The hollow shaft that rolls a camera fork, endlessly, at 8 rpm. Positions are from its rear end.

- Tolerance ring, bore 20, at 0.5 to 5.5, under the drive gear. It slips at 1 N m.
- Bearings, bore 25, at 13 to 20 and 32 to 39, one fitted from each end.
- Seal for a 25 mm shaft at 40 to 46, with water outside.
- Fork bore: 21 mm from 47.5 to 55, then 20 mm to 66. Two opposite M4 set screws at 51.7. This joint must be watertight.
- Inside: a slip ring capsule, 12.5 x 26, from the rear; a connector body, 10 mm across, from 52 to 62; and leads between them.
- A 2 mm guide pin in the fork, 6.9 off the axis and in line with one of the set screws, enters the front end by 7 mm.
- A 2 x 2 magnet in the rear face, 8.1 off the axis. It marks the roll's home position, 135 degrees anticlockwise from the guide pin, seen from the front.

Gas must pass from the head to the fork. A knock gives 65 N sideways at 182. 60 a year.

It is a stepped tube, so I turn it from 303 stainless and grind the seal track. At 8 rpm an unhardened track should serve; its wear is to be tested.

A 28.5 mm collar between the bearings spaces them. The front bearing has to pass over the seal track, so the track is ground to 24.95 mm. The bore is 12.55 mm for the capsule, 26 mm deep, then 10 mm for leads and connector. A 2 mm cross hole at 28 lets gas past the capsule.

The spigot steps from 20.98 to 19.98 mm. Its O-ring sits on the smaller part and so passes the screw holes in the wider mouth without being cut. Flats take the set screws, and a 2.2 mm hole takes the guide pin.

At the spigot's root a knock bends it with 65 N × 134.5 mm / 860 mm³ = 10 MPa.

The model, in CadQuery:

```python
"""Spindle, about Z, which points to its front end; its rear end is at z = 55, so take 55 off each position."""

import cadquery as cq

BEARINGS = {6001: (12, 28, 8, 17.1, 22.9), 6800: (10, 19, 5, 12.9, 16.1), 6802: (15, 24, 5, 17.9, 21.1), 6805: (25, 37, 7, 28.8, 33.2), 6902: (15, 28, 7, 19.2, 23.8),
            6903: (17, 30, 7, 21.2, 25.8)}  # bore, outside, width, the rings' lands
LEAD_IN = 0.4
ROLL_SEAT_D = BEARINGS[6805][1]  # H7: the outer ring slides in by hand
PINION_WIDTH = 6
ROLL_GEAR_X = 55
ROLL_BEARING_X = (68, 87)
FORK_HUB_X = 102.5
FORK_SCREW_X = 106.7
SPIGOT_D = 20
SPIGOT_END = 117
SPIGOT_STEP_D = 21
SPIGOT_STEP_X = 110
ROLL_SEAL = (24.95, 35, 6)
SPINDLE_VENT_X = 83
GUIDE_PIN_R = 6.9
GUIDE_HOLE = (2.2, 8)
ROLL_HOME = (-5.75, -5.75)
SIDES = (-1, 1)

ROLL_BEARING_END = ROLL_BEARING_X[1] + BEARINGS[6805][2]
SLIP_RING_D, SLIP_RING_LENGTH, SPIGOT_SEAL_X = 12.5, 26, 113.5
ROLL_TRACK = (ROLL_BEARING_END + 1, FORK_HUB_X - 1)  # ground for the seal
SPINDLE = [(SLIP_RING_D + 0.85, ROLL_GEAR_X), (19.2, ROLL_GEAR_X), (20, ROLL_GEAR_X + LEAD_IN), (20, ROLL_GEAR_X + PINION_WIDTH), (23, ROLL_GEAR_X + PINION_WIDTH), (23, ROLL_BEARING_X[0] - 1.5),
           (25, ROLL_BEARING_X[0] - 0.5), (25, ROLL_BEARING_X[0] + 7), (28.5, ROLL_BEARING_X[0] + 7), (28.5, ROLL_BEARING_X[1]), (25, ROLL_BEARING_X[1]), (25, ROLL_BEARING_END), *[(ROLL_SEAL[0], x) for x in ROLL_TRACK],
           (ROLL_SEAL[0] - 0.7, FORK_HUB_X), (SPIGOT_STEP_D - 0.02, FORK_HUB_X), (SPIGOT_STEP_D - 0.02, SPIGOT_STEP_X - 0.2), (SPIGOT_D - 0.02, SPIGOT_STEP_X + 0.3),
           (SPIGOT_D - 0.02, SPIGOT_SEAL_X - 1.05), (SPIGOT_D - 2.3, SPIGOT_SEAL_X - 1.05), (SPIGOT_D - 2.3, SPIGOT_SEAL_X + 1.05), (SPIGOT_D - 0.02, SPIGOT_SEAL_X + 1.05),
           (SPIGOT_D - 0.02, SPIGOT_END - 0.5), (SPIGOT_D - 1, SPIGOT_END), (10, SPIGOT_END), (10, ROLL_GEAR_X + SLIP_RING_LENGTH), (SLIP_RING_D + 0.05, ROLL_GEAR_X + SLIP_RING_LENGTH), (SLIP_RING_D + 0.05, ROLL_GEAR_X + LEAD_IN)]  # diameter, z
SPINDLE_FLATS = 20
ROLL_MAGNET = (2, 2)
ROLL_MAGNET_AT = (ROLL_HOME[1], -ROLL_HOME[0], ROLL_GEAR_X)

flats = (
    cq.Workplane("XY", origin=(0, 0, FORK_SCREW_X))
    .pushPoints([(s * (SPINDLE_FLATS / 2 + 1), 0) for s in SIDES])
    .box(2, SPIGOT_D, 5)
)
guide_hole = cq.Workplane("XY", origin=(GUIDE_PIN_R, 0, SPIGOT_END)).circle(GUIDE_HOLE[0] / 2).extrude(-GUIDE_HOLE[1])
magnet_hole = cq.Workplane("XY", origin=ROLL_MAGNET_AT).circle((ROLL_MAGNET[0] + 0.05) / 2).extrude(ROLL_MAGNET[1])
# lets the nitrogen past the slip ring to the fork and the camera
vent = cq.Workplane("YZ", origin=(0, 0, SPINDLE_VENT_X)).circle(2 / 2).extrude(ROLL_SEAT_D / 2)

result = (
    cq.Workplane("XZ")
    .polyline([(d / 2, z) for d, z in SPINDLE])
    .close()
    .revolve(360, (0, 0, 0), (0, 1, 0))
    .cut(flats)
    .cut(guide_hole)
    .cut(magnet_hole)
    .cut(vent)
)
```
